- Joins a robot's sensor column to its deck. The column comes off for service, and its sensors must point the same way when it returns.
- Datum: x from the robot's centreline, y rearward from midway between the axles; the deck is level.
- Column: 5052 sheet, 2.5 mm, outside x = ±73 and y = -56 to 120, front corners rounded.
- Under the deck: M8 threads at x = ±58, y = -70 and 134, and two fixed 6 mm dowels at x = ±38, y = 134, standing 6 mm above the deck.
- A lidar on a bracket 140.4 mm wide goes up into the column from below.
- Load: 10.5 kg with its centre 350 mm up, at 3 g from any side.
- Drips that enter the column must run off at deck level.
- 120 a year.

The column needs a flange that leaves its whole inside open. I cut a flat ring from 4 mm 5052, which welds to the column's own alloy. Its 141 × 171 mm opening follows the column's inner walls, so the lidar bracket passes.

The ring stands out only 7 mm at the sides but 26 mm at front and rear, where the M8 screws and their washers need room. A sideways knock makes 309 N × 0.35 m = 108 N m, or 466 N on each of two screws 116 mm away. They pull 14 mm from the column wall. Spread over about 45 mm of plate, that bends it to some 55 MPa, which the weld-softened sheet still bears.

One dowel enters a reamed 6.02 mm hole and sets the position. The other enters a slot 8 mm long across the robot, which sets the angle and takes up weld shrinkage.

A 10 mm gap through one side lets water out on the deck.

The part in build123d (millimetres):

```python
"""Column foot."""

from math import hypot
from build123d import *

COLUMN_X = 73
COLUMN_FRONT = -56
COLUMN_BACK = 120
COLUMN_R = 12
COLUMN_T = 2.5
FOOT_T, FOOT_X, FOOT_FRONT, FOOT_BACK = 4, 80, -82, 146
FOOT_SCREWS = [(x, y) for y in (-70, 134) for x in (-58, 58)]
FOOT_DOWELS = [(-38, 134), (38, 134)]  # they keep the lidar's and the cameras' aim when the column has been off
FOOT_SLOT = 8  # the second dowel stands in a slot, which takes up what the welds shrink
DRAIN_W = 20
DRAIN_Y = 40
WEEP_W = 10  # through the foot's left side (+x), level with the deck
CLEAR = {2: 2.4, 2.5: 2.9, 3: 3.4, 4: 4.5, 5: 5.5, 6: 6.6, 8: 9}
SLIDING = 0.02
DOWN = (Align.CENTER, Align.CENTER, Align.MAX)


def on(place, points):
    return [place * Pos(*point) for point in points]


def drill(places, d, depth):
    with Locations(*places):
        Cylinder(d / 2, depth, align=DOWN, mode=Mode.SUBTRACT)


def pierce(places, d, thickness):
    """A hole through sheet."""
    drill([place * Pos(0, 0, 0.5) for place in places], d, thickness + 1)


def keyseat(place, length, width, depth):
    with BuildSketch(Plane(place)) as slot:
        SlotOverall(length, width)
    extrude(slot.sketch, amount=-depth, mode=Mode.SUBTRACT)


def outline(points, plane=Plane.XY):
    """A polygon; a third number rounds that corner."""
    with BuildSketch(plane) as sketch:
        turn = sum(a[0] * b[1] - a[1] * b[0] for a, b in zip(points, [*points[1:], points[0]]))
        Polygon(*[p[:2] for p in (points if turn > 0 else points[::-1])], align=None)
        for radius in {p[2] for p in points if len(p) > 2 and p[2]}:
            fillet([v for v in sketch.vertices() if any(p[2:] == (radius,) and hypot(v.X - p[0], v.Y - p[1]) < 1e-4 for p in points)], radius)
    return sketch.sketch


side = [(FOOT_X - 12, FOOT_FRONT, 4), (FOOT_X, COLUMN_FRONT, 4), (FOOT_X, COLUMN_BACK, 4), (FOOT_X - 12, FOOT_BACK, 4)]
with BuildPart() as foot:
    extrude(outline(side + [(-x, y, r) for x, y, r in side[::-1]]), amount=FOOT_T)
    with BuildSketch():  # the lidar goes up through this opening
        with Locations((0, (COLUMN_FRONT + COLUMN_BACK) / 2)):
            RectangleRounded(2 * (COLUMN_X - COLUMN_T), COLUMN_BACK - COLUMN_FRONT - 2 * COLUMN_T, COLUMN_R - COLUMN_T)
        with Locations((COLUMN_X, DRAIN_Y)):
            Rectangle(DRAIN_W, WEEP_W)
    extrude(amount=FOOT_T, mode=Mode.SUBTRACT)
    pierce(on(Pos(0, 0, FOOT_T), FOOT_SCREWS), CLEAR[8], FOOT_T)
    pierce([Pos(*FOOT_DOWELS[0], FOOT_T)], 6 + SLIDING, FOOT_T)
    keyseat(Pos(*FOOT_DOWELS[1], FOOT_T), FOOT_SLOT, 6 + SLIDING, FOOT_T)

result = foot.part
```
